- Wipes up the water behind a scrubbing robot; suction takes it from in front of this blade.
- Datum: centre of the squeegee's arc, and the floor as the blade first touches it.
- It lies against the outside of a steel band of 536 mm radius that reaches 49 degrees each way and stands from 26 to 52 mm high.
- M4 threads in the band, 39 mm up, at 9, 27 and 45 degrees each way. A steel strip from 28 to 50 mm clamps the blade from behind.
- The bar above has its underside at 52 mm.
- At work the bar sinks 4 mm further, then rests on wheels.
- The scrubbed path is 668 mm wide; nothing may reach more than 420 mm from the middle.
- Industrial floors: oil, detergent, grit. A wear part, 300 a year plus spares.

Oil rules out many rubbers; NBR stands it, and detergent too. The blade is a plain strip cut flat from 4 mm sheet, and the band curves it as it is screwed on, so a spare needs neither form nor mould.

It is 51 mm high. The top stays 1 mm under the bar, so the band and strip locate it and not its upper edge. Below the band 26 mm hang free. When the bar sinks by 4 mm this lip bends back, and its edge wipes.

The blade reaches 48.5 degrees each way, and stops about 5 mm short of the band at each end. That makes it some 810 mm wide, 70 mm more than the scrubbed path on each side, and its ends stay within 405 mm of the middle as long as the lip hangs straight.

At work they reach further. To give way by 4 mm in height, the lip bends some 15 mm outward from the arc, and its ends then reach about 555 x sin 48.5° = 416 mm from the middle, 4 mm inside the limit. A blade that covered the band's ends and ran on to 50.5 degrees would reach 428 mm, 8 mm too far. The model shows the blade curved as fitted, not as the flat strip to be cut.

Six 4.5 mm holes match the band. They are symmetrical about the middle, so a worn blade can be turned front to back and wipe with its second edge.

CAD program (build123d, mm):

```python
"""Rear blade."""

import math
from build123d import *

UP = (0, 0, 1)
CLEAR = {3: 3.4, 4: 4.5, 5: 5.5, 6: 6.6, 8: 9}  # clearance holes, ISO 273
BAR_Z = 52
BAND_T = 4
REAR_BAND_R = 532
REAR_BLADE_T = 4
REAR_HALF = 49
REAR_SCREWS = (-45, -27, -9, 9, 27, 45)
BLADE_SCREW_Z = 39


def at(point, way=UP, x=None):
    """A place whose z points along `way`."""
    return Location(Plane(point, x_dir=x or ((0, 0, 1) if abs(way[0]) > 0.5 else (1, 0, 0)), z_dir=way))


def radial(radius, angle, z):
    """A place on a band about z, so many degrees from +y, facing outward."""
    way = (math.sin(math.radians(angle)), math.cos(math.radians(angle)), 0)
    return at((radius * way[0], radius * way[1], z), way, UP)


def rectangle(x0, x1, y0, y1):
    return [(x0, y0), (x1, y0), (x1, y1), (x0, y1)]


radius = REAR_BAND_R + BAND_T
t = REAR_BLADE_T
low = 0
high = BAR_Z - 1
half = REAR_HALF - 0.5  # short of the band's ends, so that the bent lip stays within 420 of the middle
d = CLEAR[4]
screws = REAR_SCREWS
screw_z = BLADE_SCREW_Z

with BuildPart() as strip:
    with BuildSketch(Plane.YZ.rotated((0, 0, -half))):
        Polygon(*rectangle(radius, radius + t, low, high), align=None)
    revolve(axis=Axis.Z, revolution_arc=2 * half)
    with Locations(*(radial(radius, angle, screw_z) for angle in screws)):
        Cylinder(d / 2, 4 * t + 2, mode=Mode.SUBTRACT)

result = strip.part
```
